The dust bin of a floor robot slides in from behind and must lock by itself; a thumb pushes this latch down to free it. Heights are above the floor, depths outward from the bin's rear wall, widths about the middle.

- Catch: a slot in the robot's roof, 13 mm wide, open below at height 72.8, closed at 74.8, from depth -1 to 2.9.
- Guides on the bin: 3 mm of depth, 18.2 mm of width, up to height 70.7.
- The bin's outer cover has a window 16.8 mm wide, from 45.8 to 58; its outside is at depth 15.6. Its top, from 70.6 to 72.4, lets the latch up through a notch 12.6 mm wide, out to depth 3.4.
- A coil spring, 5 mm across, stands on a shelf at height 32, centred at depth 5.8, and pushes up.
- A seal pushes the bin out with 9 N; a user may tug with 50 N.
- No grease, dusty; 50,000 a year.

Acetal slides dry on the bin's plastic, so it needs no grease that would hold dust. The latch is a flat slide, 17.6 mm wide and 2.8 mm thick, with 0.2 mm of play in its guides' depth.

At the top a hook 12 mm wide reaches to 74.5, so 1.7 mm stands in the slot. Pressing it down by 2.2 mm clears the slot's mouth by 0.5 mm. The side that enters first slopes at about 42°, so the bin cams it down on the way in. The holding side is upright, so no pull can work it loose. The seal and a 50 N tug pull with 59 N, 3 mm above the guides: 177 N mm on 15.7 mm³, about 11 MPa.

The thumb key passes through the cover's window and stands 3 mm proud. Its top edge stops against the window, and the spring pushes on its underside. It is hollow from behind, with 1.8 mm walls, to avoid sink marks on the face.

The model, in build123d:

```python
"""Bin latch. z is the height above the floor; y runs outward, with the bin's rear wall at y = 156."""

import functools
from build123d import *

DRAFT = 0.6
BIN_Y = (37.9, 156)
BIN_Z = (12.1, 70.2)
LATCH_PLAY = 0.05
LATCH_HALF = 9
LATCH_T = 2.8
LATCH_TOP = 74.5
LATCH_KEY_Z = (48, 58)
LATCH_FOOT = 35
LATCH_KEY_END = 174.6


def poly(points, r=0):
    face = Face(Wire.make_polygon(points))
    return face.fillet_2d(r, face.vertices()) if r else face


def rect(x0, x1, y0, y1, r=0):
    return poly([(x0, y0), (x1, y0), (x1, y1), (x0, y1)], r)


def prism(outline, start, end, draft=DRAFT, axis="z"):
    """The outline (x, y; along x: y, z; along y: x, z) drawn out from start to end, narrowing on the way."""
    plane, sign = {"z": (Plane.XY, 1), "x": (Plane.YZ, 1), "y": (Plane.XZ, -1)}[axis]
    root = plane.offset(sign * start)
    way = plane.z_dir * sign * (end - start)
    solid = Solid.extrude(outline.faces()[0].moved(root.location), way)
    if not draft:
        return solid
    sides = [face for face in solid.faces() if abs(face.normal_at().dot(plane.z_dir)) < 0.5]
    return solid.draft(sides, Plane(root.origin, z_dir=way), draft)


def pad(outlines, start, end, draft=DRAFT, axis="z", mode=Mode.ADD):
    add([prism(outline, start, end, draft, axis) for outline in (outlines if isinstance(outlines, list) else [outlines])], mode=mode)


def pocket(outlines, mouth, bottom, draft=DRAFT, axis="z"):
    pad(outlines, mouth, bottom, draft, axis, Mode.SUBTRACT)


@functools.cache
def make_latch():
    y0 = BIN_Y[1] + LATCH_PLAY
    y1 = y0 + LATCH_T
    key_half = LATCH_HALF - 0.9
    with BuildPart() as latch:
        pad(rect(0.2 - LATCH_HALF, LATCH_HALF - 0.2, LATCH_FOOT, BIN_Z[1] - 0.5), y0, y1, 0, "y")
        pad(poly([(y0, BIN_Z[1] - 1), (y1, BIN_Z[1] - 1), (y1, LATCH_TOP), (y1 - 0.6, LATCH_TOP), (y0, LATCH_TOP - 2)]), -6, 6, 0, "x")  # hook with its lead-in
        pad(rect(-key_half, key_half, LATCH_KEY_Z[0] - 0.1, LATCH_KEY_Z[1] + 0.1, 1), y1, LATCH_KEY_END, DRAFT, "y")
        pocket(rect(1.8 - key_half, key_half - 1.8, LATCH_KEY_Z[0] + 1.7, LATCH_KEY_Z[1] - 1.7), y0, LATCH_KEY_END - 1.8, DRAFT, "y")
    return latch.part


result = make_latch()
```
